This is the frame of a mower's keypad, outdoors on a slope. The keypad's face is zero; x runs across, y up the slope.

In front sit a 0.3 mm foil with keys at (±68, 17.5), (±68, -4), (±68, -30) and (±22.5, -33), and a pane of 85 x 33 x 1.2 round (0, 1), showing 79.5 x 27.5. Behind, a circuit board's front lies at -6.8, with screws at (±82, 7), (±82, -18), (±46.5, 28.5) and (±46.5, -26.5). A tray at -18 takes foam and, through 3.2 mm holes, six 2.9 mm screws at (±94, 25), (±97, -35) and (±33, -43). A 4 mm lead leaves upward at x 69, depth 11.3, in a grommet for a 6 mm hole.

The opening is 219 mm wide at its lower edge, which bows from y -46 at the corners to -54 in the middle, and 207 at the top. A 200 N slap may land here. 8,000 a year.

Sun and rain ask for ASA, and a shallow box open at the back comes off its core easily. It is 16 mm deep with 2.3 mm walls.

A rim 0.8 mm high frames the foil, so nothing catches its edge. The pane lies in a rebate under the foil, and 11 mm holes let the switches reach the keys.

Six bosses stand 2 mm deeper than the walls and seat on the tray. They set the gap for the foam and take the slap: even if one carried all 200 N, it would see about 8 MPa at its seat. The lower pair at x ±33 holds the long lower edge down on its seal. Shorter bosses carry the board.

A side pin forms the lead's hole in the upper wall. The mould's gate sits on a small tab there, 1.5 mm proud, so its scar stays off the sealing edge.

CAD program (CadQuery, mm):

```python
"""Panel housing."""

import math
import cadquery as cq

SIDES = (1, -1)


def mirrored(places):
    """Each place, and its mirror image on the left."""
    return [(s * x, *rest) for x, *rest in places for s in (SIDES if x else (1,))]


DRAFT = 1
ROOT_R = 0.8
SMALL_BOSS_D, SMALL_PILOT = 6.5, 2.3  # for the 2.9 mm screws
PANEL_EDGE = [(0, -55, 700), (108.5, -45, 7), (102.5, 36, 5)]
FRAME_W, FRAME_H = 4.5, 0.8  # the black rim round the foil
PANEL_DEPTH, PANEL_WALL, FOIL_T = 16, 2.3, 0.3
PANEL_SEAT_Z = -PANEL_DEPTH - 2
KEYS = mirrored([(68, 17.5), (68, -4), (68, -30), (22.5, -33)])
KEY_HOLE = 11
WINDOW_W, WINDOW_H, WINDOW_R, WINDOW_Y = 79.5, 27.5, 1.5, 1
PANE_W, PANE_H, PANE_T = 85, 33, 1.2
PANEL_GATE_TAB = (10, 1.5)  # it keeps the gate's scar off the gasket: width, and how far it stands out
PANEL_SCREWS = mirrored([(94, 25), (97, -35), (33, -43)])  # the last pair draws the free lower edge of the tray up against the gasket
DISPLAY_BOARD_Z, DISPLAY_SCREWS = -8.4, mirrored([(82, 7), (82, -18)])
LCD_HOLES = mirrored([(46.5, WINDOW_Y + 27.5), (46.5, WINDOW_Y - 27.5)])  # 2004 module, 93 x 55
PANEL_PLUG_AT = (69, 2)
PANEL_LEAD_Z = -11.3
LEAD_HOLE = 6
BOARD_T = 1.6


def slope(degrees):
    return math.tan(math.radians(degrees))


def both(half):
    """The corners of a symmetric outline, anticlockwise, from those of its right half."""
    return [*half, *((-x, *rest) for x, *rest in reversed(half) if x)]


def outline(corners, grow=0.0, z=0.0):
    """A closed wire through anticlockwise corners (x, y, radius), moved outward by grow."""
    points = [cq.Vector(x, y, z) for x, y, _ in corners]
    bends = []
    for k, (here, (_, _, r)) in enumerate(zip(points, corners)):
        a = (here - points[k - 1]).normalized()
        b = (points[(k + 1) % len(points)] - here).normalized()
        half_turn = a.getAngle(b) / 2
        out = cq.Vector(a.y + b.y, -a.x - b.x, 0).normalized()
        tip = here + out * (grow / math.cos(half_turn))
        radius = r + grow
        back = radius * math.tan(half_turn)
        bends.append((tip - a * back, tip - out * (radius / math.cos(half_turn) - radius), tip + b * back))
    edges = []
    for bend, after in zip(bends, bends[1:] + bends[:1]):
        edges += [cq.Edge.makeThreePointArc(*bend), cq.Edge.makeLine(bend[-1], after[0])]
    return cq.Wire.assembleEdges(edges)


def prism(corners, z0, z1, grow=0.0, draft=0.0):
    """An outline drawn at z0 and raised to z1; it narrows on the way by the draft."""
    base = outline(corners, grow, z0)
    if draft:
        solid = cq.Solid.makeLoft([base, outline(corners, grow - (z1 - z0) * slope(draft), z1)], True)
    else:
        solid = cq.Solid.extrudeLinear(base, [], cq.Vector(0, 0, z1 - z0))
    return cq.Workplane(obj=solid)


def pegs(d, z0, z1, places, draft):
    """Round bosses or holes, d across at z0; they narrow toward z1 by the draft."""
    long = z1 - z0
    cone = cq.Solid.makeCone(d / 2, d / 2 - long * slope(draft), long)
    return cq.Workplane("XY", origin=(0, 0, z0)).pushPoints(places).eachpoint(lambda loc: cone.moved(loc))


edge, inner, upper = both(PANEL_EDGE), -FOIL_T - PANEL_WALL, PANEL_EDGE[-1][1]
tab, out = PANEL_GATE_TAB
display_z = DISPLAY_BOARD_Z + BOARD_T

# the tray, with its gate tab
housing = prism(edge, -PANEL_DEPTH, FRAME_H, draft=DRAFT).faces(">Z").edges().fillet(1)
gate_tab = both([(tab / 2, upper - 1, 0.5), (tab / 2, upper + out, 0.5)])
housing = housing.union(prism(gate_tab, -PANEL_DEPTH, PANEL_WALL - PANEL_DEPTH, draft=DRAFT))
housing = housing.cut(prism(edge, -FOIL_T, 2, -FRAME_W + 0.2))
cavity = prism(edge, -PANEL_DEPTH, inner, -PANEL_WALL, DRAFT).faces(">Z").edges().fillet(PANEL_WALL / 2)
housing = housing.cut(cavity)

# screw bosses, rounded at the root
housing = (
    housing.union(pegs(SMALL_BOSS_D, PANEL_SEAT_Z, inner, PANEL_SCREWS, -0.5))
    .union(pegs(SMALL_BOSS_D, display_z, inner, DISPLAY_SCREWS, -DRAFT))
    .union(pegs(5, display_z, inner, LCD_HOLES, -DRAFT))
)
housing = (
    housing.edges("%CIRCLE")
    .filter(lambda e: e.IsClosed() and abs(e.startPoint().z - inner) < 0.01)
    .fillet(ROOT_R)
)
housing = housing.cut(pegs(SMALL_PILOT, PANEL_SEAT_Z, inner, PANEL_SCREWS, 0.5))
housing = housing.cut(pegs(1.75, display_z, -1.1, DISPLAY_SCREWS + LCD_HOLES, 0.6))

# rebate for the pane
rebate = (
    cq.Workplane("XY", origin=(0, WINDOW_Y, -FOIL_T))
    .rect(PANE_W + 0.4, PANE_H + 0.4)
    .extrude(-PANE_T)
    .edges("|Z")
    .fillet(2)
)
housing = housing.cut(rebate)

# window and key holes
window = (
    cq.Workplane("XY", origin=(0, WINDOW_Y, 0))
    .rect(WINDOW_W + 1, WINDOW_H + 1)
    .extrude(inner)
    .edges("|Z")
    .fillet(WINDOW_R)
)
keys = cq.Workplane("XY").pushPoints(KEYS).circle(KEY_HOLE / 2).extrude(inner)
housing = housing.cut(window).cut(keys)

# hole for the lead, through the upper wall
lead_y = upper - PANEL_WALL - (PANEL_DEPTH + PANEL_LEAD_Z) * slope(DRAFT)
lead_wall = cq.Plane(origin=(PANEL_PLUG_AT[0], lead_y, PANEL_LEAD_Z), xDir=(1, 0, 0), normal=(0, 1, 0))
lead_hole = cq.Workplane(lead_wall).workplane(offset=-0.5).circle(LEAD_HOLE / 2).extrude(5.5)

result = housing.cut(lead_hole)
```
